- The front of a care robot's head: it frames the screen and holds camera and microphones. 150 a year, for at least three years.
- Datum: the screen's centre, on the face.
- Display: 306 × 180 × 8 mm, 0.72 kg; 298 × 170 must show. Foam pads press it forward from a flat carrier sheet.
- The carrier's front is 18 mm behind the face, with screw holes 122 mm to either side, 100 above and 103 below.
- Camera: 44 × 16 mm with round ends, 14 deep, 122 mm above, behind a 52 × 24 × 2 mm pane.
- Microphone board: 70 × 10 mm, four inlets 18 mm apart, listening upward.
- The rear head shell meets it 26 mm behind, with a 1 mm gap centred there: a rounded outline, 378 × 285 mm, with an inside step 1.5 mm deep and 2.5 mm long. On the middle of its top stands a raised band, 124 mm wide and 9 mm high at the seam, which the front must carry on.
- Touched and wiped daily.

A large double-curved frame with seats and bosses inside suits a moulding, and three years of use pay for the tool. ABS paints well and takes tapping screws. Walls are about 3 mm, and everything opens fore and aft.

The display sits in a pocket 4 mm behind the face, with 0.4 mm of play all round. The frame overlaps it by 4 mm at the sides and 5 above and below. A low rib locates it. Its back is then 6 mm from the carrier, which is the room for the foam.

Four bosses reach back to the carrier, with pilot holes for 2.9 mm tapping screws. A hollow brow above the screen makes room for the camera, and its pane sits in a seat 1.5 mm deep, so it stands 0.5 mm proud. The brow's roof takes four 1.5 mm microphone holes. They lie across the mould's pull, so they are drilled afterwards. A 3 mm lip crosses the gap, enters the rear shell's step by 2 mm and lines up the seam.

CAD program (CadQuery, mm):

```python
"""Face bezel."""

import math
import cadquery as cq

SIDES = (-1, 1)  # left, right
WALL = 3
TAPER = 0.6
SEAM_GAP = 1
HEAD_SEAM, SEAM_ROW = 26, (189, -147, 138, 3.3)
HEAD_FRONT = [(0, 162, -110, 100, 4.6), (1, 171, -122, 110, 4.2), (5, 180, -134, 122, 3.7), (15, 186, -143, 133, 3.4), (HEAD_SEAM, *SEAM_ROW), (34, 190, -148, 139, 3.3)]
CREST_W = 124
LIP = 3
BROW_Z, BROW_X, BROW_TAPER, CAMERA_Z, CAMERA_PANE, CAMERA, CAMERA_SUNK = (96, 147), -3, 6, 122, (52, 24), (14, 44, 16), 1.5
SCREEN, DISPLAY, DISPLAY_X = (298, 170), (8, 306, 180), 4  # 13.3 inch, 16:9
CARRIER_X = 18
BEZEL_SCREWS = [(s * 122, z) for z in (-103, 100) for s in SIDES]
MIC_X = 15
MIC_PORT = 1.5


def blend(rows, x):
    """The row at x, on curves that pass through the given rows and never overshoot them."""
    k = min(max(sum(r[0] <= x for r in rows) - 1, 0), len(rows) - 2)
    rate = lambda i: [(b - a) / (rows[i + 1][0] - rows[i][0]) for a, b in zip(rows[i], rows[i + 1])]
    slope = lambda i: rate(0) if i == 0 else rate(i - 1) if i == len(rows) - 1 else [2 * p * q / (p + q) if p * q > 0 else 0 for p, q in zip(rate(i - 1), rate(i))]
    h = rows[k + 1][0] - rows[k][0]
    t = (x - rows[k][0]) / h
    return [(1 + 2 * t) * (1 - t) ** 2 * a + t * (1 - t) ** 2 * h * p + t * t * (3 - 2 * t) * b + t * t * (t - 1) * h * q
            for a, b, p, q in zip(rows[k], rows[k + 1], slope(k), slope(k + 1))][1:]


def even(rows, count):
    """So many rows at even steps along the outline: a loft through uneven sections bulges."""
    run = [0]
    for a, b in zip(rows, rows[1:]):
        run.append(run[-1] + math.hypot(b[0] - a[0], max(abs(v - u) for u, v in zip(a[1:], b[1:]))))
    table = [(s, *row) for s, row in zip(run, rows)]
    return [blend(table, run[-1] * k / (count - 1)) for k in range(count)]


def inner_rows(rows, count, ways):
    """The rows of the room inside a moulded wall; ways says for each size which way is out."""
    start, length = rows[0][0], rows[-1][0] - rows[0][0]

    def row(at):
        near = [(blend(rows, at + along), inset) for inset, along in (polar(WALL, a) for a in range(-90, 91, 3))]
        nearest = min(near, key=lambda n: ways[0] * n[0][0] - n[1])[0]
        return [at, *[way * min(way * r[k] - inset for r, inset in near) if way else nearest[k] for k, way in enumerate(ways)]]
    return [row(start + WALL + (x - start) * (1 - 2 * WALL / length)) for x, *_ in even(rows, count)]


def squircle(angle, n):
    """A point of the unit superellipse: n = 2 is a circle, 6 nearly a square."""
    c, s = math.cos(angle), math.sin(angle)
    r = (abs(c) ** n + abs(s) ** n) ** (-1 / n)
    return r * c, r * s


def curve(points, closed=False):
    return cq.Edge.makeSpline([cq.Vector(*p) for p in points], periodic=closed, parameters=list(range(len(points) + closed)))


def ring(count):
    return [2 * math.pi * k / count for k in range(count)]


def polar(r, degrees):
    return r * math.cos(math.radians(degrees)), r * math.sin(math.radians(degrees))


def forward(x, z=0):
    """A workplane across the robot that looks ahead."""
    return cq.Workplane(cq.Plane((x, 0, z), (0, -1, 0), (-1, 0, 0)))


def rounded(width, height, r):
    return cq.Sketch().rect(width, height).vertices().fillet(r)


def drafted(plane, d, length):
    """Bosses and wells at the bezel's screws that start at this workplane and widen up its normal."""
    return plane.pushPoints(BEZEL_SCREWS).circle(d / 2).extrude(length, taper=-TAPER)


OUTWARD = (1, -1, 1, 0)


def head_section(x, row, inset=0):
    half, low, top, n = row
    return cq.Wire.assembleEdges([curve([(x, (half - inset) * c, (low + top) / 2 + ((top - low) / 2 - inset) * s) for c, s in (squircle(a - math.pi / 2, n) for a in ring(40))], True)])


def head_body(rows):
    return cq.Workplane(obj=cq.Solid.makeLoft([head_section(x, row) for x, *row in rows]))


def brow_body(wall):
    start = HEAD_SEAM + 2 * wall
    grow = 2 * (start - HEAD_SEAM) * math.tan(math.radians(BROW_TAPER)) - 2 * wall
    return (
        forward(start, sum(BROW_Z) / 2)
        .placeSketch(rounded(CREST_W + grow, BROW_Z[1] - BROW_Z[0] + grow, 14 + grow / 2))
        .extrude(start - BROW_X - wall, taper=BROW_TAPER)
        .faces("<X").edges().fillet(4 - wall)
    )


MIC_AT = cq.Location((HEAD_SEAM, 0, BROW_Z[1])) * cq.Location((0, 0, 0), (0, 1, 0), -BROW_TAPER) * cq.Location((MIC_X - HEAD_SEAM, 0, 0))  # on the brow's roof
MIC_PORTS = [(0, y) for y in (-27, -9, 9, 27)]


def bezel_outside():
    window = forward(DISPLAY_X + 1).placeSketch(rounded(*SCREEN, 2)).extrude(DISPLAY_X + 2, taper=-3)
    bezel = head_body(even(HEAD_FRONT, 14)).union(brow_body(0)).cut(window)
    for depth, size in ((0, (CAMERA_PANE[0] + 0.5, CAMERA_PANE[1] + 0.5)), (WALL, (CAMERA[1] - 6, CAMERA[2] - 6))):
        bezel = bezel.cut(forward(BROW_X + CAMERA_SUNK + depth, CAMERA_Z).slot2D(*size).extrude(5))
    return bezel


def bezel_core():
    """The display's seat with its rib, four screw bosses, the hollow of the brow and the lip."""
    seam = HEAD_SEAM - SEAM_GAP / 2
    lip = cq.Solid.extrudeLinear(head_section(seam, SEAM_ROW, WALL / 2 + 0.2), [], cq.Vector(LIP, 0, 0))
    behind = cq.Workplane("YZ", origin=(seam, 0, 0)).rect(500, 500).extrude(100).cut(cq.Workplane(obj=lip))
    rib = forward(DISPLAY_X + 3).placeSketch(rounded(DISPLAY[1] + 4, DISPLAY[2] + 4, 3)).extrude(6, taper=-2)
    seat = (
        cq.Workplane("YZ", origin=(DISPLAY_X, 0, 0))
        .placeSketch(rounded(DISPLAY[1] + 0.8, DISPLAY[2] + 0.8, 1.4))
        .extrude(DISPLAY[0], taper=-2)
    )
    return (
        head_body(inner_rows(HEAD_FRONT, 14, OUTWARD))
        .cut(rib)
        .cut(drafted(forward(CARRIER_X), 6, CARRIER_X))
        .union(seat)
        .union(drafted(cq.Workplane("YZ", origin=(CARRIER_X - 11, 0, 0)), 2.15, 12))
        .union(brow_body(WALL))
        .union(behind)
    )


ports = cq.Workplane(cq.Plane(MIC_AT)).pushPoints(MIC_PORTS).circle(MIC_PORT / 2).extrude(-(WALL + 1))

result = bezel_outside().cut(bezel_core()).cut(ports)
```
